Between the elbow and the wrist of a robot arm we need a straight link that also carries four wires inside. Measure from the mouth of the elbow's socket, positive toward the wrist.
- Elbow socket: 72 mm bore, 20.5 mm deep. Two parallel 4 mm pins, 6 mm either side of the centre plane, enter from one side at −10 mm.
- Wrist end piece: a plug 69.9 mm across fills the link from 262.6 to 276.6 mm, where the link ends. An M3 set screw, on the same side as the pins, fixes its angle at 271.6 mm.
- The wrist behind it is 75 mm across; the outside should run on flush.
- Worst load: 200 N m of bending at the socket, when the elbow's brake slips.
- 3,000 a year, in dust and coolant splashes.

The link has to be light, stiff and hollow, so I turn it from 6061-T6 tube: 75 mm outside, 69 mm bore, 3 mm wall.

Both ends are bonded, which needs no flange or screw ring. The elbow end is reduced to 71.9 mm over 20 mm and leaves 0.05 mm of glue all round. Bending shears the glue with 200,000 / (π × 36² × 20) = 2.5 MPa, averaged over its length. A fixture sets the angle while the glue cures. Only then are the two pin holes reamed, through socket and tube at once, since holes made beforehand would not line up. The pins keep the angle and hold the tube if the bond fails.

The reduced wall is 1.45 mm, the weakest place. It sees 200,000 / 5,540 = 36 MPa; even three times that at the pin holes stays well under the alloy's yield of about 275 MPa.

At the wrist end the bore opens to 70 mm for 15 mm, 1 mm deeper than the plug, again with a 0.05 mm glue gap. A tapped M3 hole there takes the set screw.

The part in build123d (millimetres):

```python
"""Forearm tube."""

import math
from types import SimpleNamespace
from build123d import *

FORE = 392.25
WRIST = 94.65
EDGE = 0.3
BOARD_T = 1.6
PLATE_T = 1.52
STANDOFF = 10
PIN_HOLE = 10.3
PIN_CLEAR = 0.8
GUIDE_WALL = 1.8  # the guide's least wall
LINING_T, SHIM_T = 0.5, 0.3  # the brake's dry linings, and the shim that sets its spring
DISC_Z = 4.8
MAGNET_TOP = 11
WAVE_H = 1
SCARF = 60
LOCK_SCREW = 5


class Module(SimpleNamespace):
    """The sizes of one joint module, and the levels along its axis that follow from them."""

    __hash__ = object.__hash__

    def __init__(j, **sizes):
        super().__init__(**sizes)
        j.spigot_d = j.pilot_d - j.play
        j.collar_d = j.ring_d + 4.4
        j.plate_d = j.gear_d - 0.4
        j.rim_top = j.lip - j.out
        j.gear_z = 3.5 - j.out
        j.gear_top = j.gear_z + j.gear_h
        j.cam_z = j.gear_z + 1
        j.cam_top = j.cam_z + j.ring_h + 1
        j.seal_z = j.gear_z - j.seal_w
        j.boss_d = j.seal_d + 3
        j.axle_low = -j.out - j.spigot - j.seal_w
        j.scarf_y = round(polar(j.r - 2, SCARF)[1], 1)
        j.floor = j.gear_top + j.plate_t
        j.stack_z = j.floor + 1.5 + j.coil_h
        j.stack_top = j.stack_z + j.stack_h
        j.ceiling = j.stack_top + j.coil_h + 1.5
        j.deck = j.ceiling + j.web
        j.lower_bearing = j.floor - 1.5 - j.bearing_w
        j.seat_top = j.ceiling + j.bearing_w + WAVE_H
        j.board_top = j.board_z + BOARD_T
        j.star_z = j.board_z - 6.5
        j.star_top = j.star_z + j.star_t
        j.thrust_z = j.star_top + LINING_T
        j.clip_z = j.thrust_z + j.thrust_t + SHIM_T + j.slip_h
        j.journal_top = j.star_top
        j.shaft_top = j.board_top + DISC_Z - 0.5
        j.key = j.shaft_d / 2 - j.flat
        j.pin_top = j.star_z - PIN_CLEAR
        j.pin_seat = j.pin_top - PIN_HOLE
        j.lead_r = j.stator_d / 2 - 3.5
        j.plate_z = j.board_top + STANDOFF
        j.plate_top = j.plate_z + PLATE_T
        j.window_w = 0.7 * j.r
        j.axle_journal = j.axle_seat + 0.005
        j.magnet_hub = j.axle_seat + 5
        j.steady_z = j.board_top + MAGNET_TOP + 0.3
        j.steady_race = (j.axle_seat + j.steady_d) / 2
        j.axle_top = j.steady_z + j.steady_w
        j.bush_hole = j.steady_d + 3
        j.bush_bore = j.axle_bore - 0.4
        j.bush_top = j.axle_top + 1.8
        j.seam = [polar(j.seam_pcd / 2, side * a) for side in (1, -1) for a in j.seam_angles]
        j.gear_holes = [polar(j.gear_pcd / 2, j.gear_phase + 360 * k / j.gear_n) for k in range(j.gear_n)]
        j.ring_holes = [polar(j.ring_pcd / 2, 360 * (k + 0.5) / j.ring_n) for k in range(j.ring_n)]
        j.pin_at = polar(j.pin_r, j.pin_angle)
        j.posts = j.tall_posts + j.short_posts
        j.wells = [(*p, j.plate_top + j.extension) for p in j.tall_posts] + [(*p, j.plate_top) for p in j.short_posts]


def polar(r, angle):
    return r * math.cos(math.radians(angle)), r * math.sin(math.radians(angle))


SMALL = Module(
    name="Small", r=37.5, wall=2.1, out=47.5, port=WRIST - 47.5, mouth=-41, rim=23.5, blend=19, ribs=(),
    cap=[(-35.5, 45, 36.3, 47.5), (-35, 53.5, 34.3, 56), (-27, 55, 27, 56.7), (-16, 57, 18, 57.5), (3, 57.5, 5, 57.5)],
    m=3, seam_pcd=63, seam_angles=(36, 72, 108, 144), seam_screw=10, washer=(7, 0.5), lip=2.5, spigot=1.5, play=0.05, twist=14, lock_screw=12,
    pilot_d=72.2,
    gear_d=70, gear_h=23.5, gear_pcd=64, gear_n=8, gear_phase=22.5, gear_screw=25, hat=2.5, flex_d=36,  # strain wave gear, size 14
    ring_d=50, ring_h=6, ring_pcd=44, ring_n=8, ring_screw=10, plate_t=2.5, cam_bore=14, flat=0.5,
    nose_d=13, seal_d=19, seal_w=3,
    stator_d=45, rotor_d=25, slots=12, poles=10, stack_h=15, coil_h=5, web=3,
    bearing="6802", shaft_d=15, bearing_d=24, bearing_w=5, race_d=17.9, rotor_bore=17, shaft_bore=11.3,
    shaft_ring=(14.4, 17.9, 1.2), plate_ring=(21.3, 24.8, 1),
    axle_d=10.3, axle_bore=6.8, axle_seat=9, steady="679", steady_d=14, steady_w=4.5,
    star_t=1.52, star_bore=19, star_play=0.3, arms=4, arm=(5, 2.4), arm_lean=30, arm_fillet=6,
    slip_d=24, thrust_t=0.91, shim_d=21, slip_h=1.2, clip=(14.3, 1), pin_r=27, pin_angle=138, guide_wall=GUIDE_WALL, key_angle=162, cap_screw=6,
    board_z=27, tall_posts=[(16.5, 25), (16.5, -25), (-29.5, 0)], short_posts=[], extension=8,
    disc_d=32, reader_angle=-122, head_angle=103, board_r=34, board_trim=0, board_w=70, board_bore=18, notch=(27, 24),
    plugs={"J1": (7.5, 21, 0), "J2": (22, 11, 90), "J3": (7.5, -20, 0), "J4": (21, -10.5, 90), "J5": (21.4, 0, 180)},
)
FORE_D, FORE_BORE, FORE_FROM, SOCKET_D, SOCKET_L, PLUG_L = 75, 69, 62, 72, 20, 14  # bore, socket and plug
FORE_DOWEL = 4
FORE_DOWELS = [(52, 6), (52, -6)]
SEAM_GAP = SMALL.mouth - SMALL.rim_top
FORE_L = FORE - SMALL.port - SMALL.lip - SEAM_GAP - FORE_FROM


def contour(z, *steps, bore=False, edge=EDGE):
    """(r, z) along a turned face from z upward; a step is (diameter, up to z). Outside corners are chamfered."""
    way, points = (1 if bore else -1), []
    for k, (d, top) in enumerate(steps):
        low, high = (edge if n in (-1, len(steps)) or way * (steps[n][0] - d) > 3 * edge else 0 for n in (k - 1, k + 1))
        points += [(d / 2 + way * low, z)] * bool(low) + [(d / 2, z + low), (d / 2, top - high)] + [(d / 2 + way * high, top)] * bool(high)
        z = top
    return points


def half_section(outside, inside=None):
    """The sketch that a turned piece is revolved from."""
    inside = inside or [(0, outside[0][1]), (0, outside[-1][1])]
    return outline([*outside, *inside[::-1]], Plane.XZ)


def outline(corners, plane=Plane.XY):
    """A sketch through corners (x, y) or (x, y, radius)."""
    with BuildSketch(plane) as sketch:
        Polygon(*[c[:2] for c in corners], align=None)
        for radius in {c[2] for c in corners if len(c) > 2}:
            fillet([v for v in sketch.vertices() if any(c[2:] == (radius,) and math.dist(c[:2], (v.X, v.Y)) < 1e-4 for c in corners)], radius)
    return sketch.sketch


FORE_PROFILE = contour(-SOCKET_L, (SOCKET_D - 0.1, 0), (FORE_D, FORE_L)), contour(-SOCKET_L, (FORE_BORE, FORE_L - PLUG_L - 1), (FORE_BORE + 1, FORE_L), bore=True)

with BuildPart() as piece:
    revolve(half_section(*FORE_PROFILE), Axis.Z)
    with Locations((-FORE_D / 2, 0, FORE_L - LOCK_SCREW)):
        Cylinder(1.5, 10, rotation=(0, 90, 0), mode=Mode.SUBTRACT)
    with Locations(*[(-SOCKET_D / 2, y, x - FORE_FROM) for x, y in FORE_DOWELS]):
        Cylinder(FORE_DOWEL / 2, 10, rotation=(0, 90, 0), mode=Mode.SUBTRACT)

result = piece.part
```
